At the top of our serving robot is a sheet-steel box with the screen and the wiring of the stop button in it. It is open at the back, and I need the part that closes it. Datum is the middle of the back. The box is 374 mm wide and 175 mm high. Along each side it has an inward return 22 mm wide, with M3 press nuts 174 mm out and 67.5 mm above and below the middle. The edges of the box's floor and roof lie in the same plane as the returns. An upright stands at each side with its inner face 187 mm out. The part may stand no more than 2 mm behind the returns. It carries no load beyond a hand leaning on it. It is wiped daily, and comes off when the screen or button is changed. 200 a year.

The box already offers a flat frame on all four sides, so a plain flat sheet closes it with no folds. I use 1.21 mm DC01, laser cut and powder coated, which stays within the 2 mm allowed.

It is 372 mm wide, leaving 1 mm to each upright for coating and for the welded box's errors. At 175 mm high it covers the edges of floor and roof, so no slit faces the wiping cloth. The corners have a 2 mm radius.

Four M3 screws hold it. Their holes are 3.6 mm, a little wider than usual for M3, because the nuts sit in folded returns whose distance varies. There are no vents or other openings, so a damp cloth does no harm. The joint itself has no seal, though, and along the roof it is only as deep as the sheet's edge, 1.2 mm. Running water can creep in there, so the box is wiped with a wrung-out cloth and never sprayed.

The model, in FreeCAD:

```python
"""Header back, drawn lying flat about the middle of the back: y is up on the robot, and the face at z = 0 lies on the returns."""

import FreeCAD as App
import Part
from FreeCAD import Vector

SKIN_T = 1.21
COARSE = {3: 3.6, 4: 4.8}  # clearance holes by screw size, wide because covers meet folded and welded pieces
TRAY_W = 374
HEADER_H = 175
BACK_BOLTS = (348, 135)


def grid(w, d, x=0, y=0):
    return [(x + i * w / 2, y + j * d / 2) for i in (-1, 1) for j in (-1, 1)]


# A plain cover over screen and stop button
width = TRAY_W - 2
cover = Part.makeBox(width, HEADER_H, SKIN_T, Vector(-width / 2, -HEADER_H / 2, 0))
corners = [e for e in cover.Edges if abs(e.Vertexes[0].Z - e.Vertexes[-1].Z) > SKIN_T / 2]
cover = cover.makeFillet(2, corners)
holes = [Part.makeCylinder(COARSE[3] / 2, SKIN_T + 2, Vector(x, y, -1)) for x, y in grid(*BACK_BOLTS)]
cover = cover.cut(holes)

result = cover
Part.show(result)
```
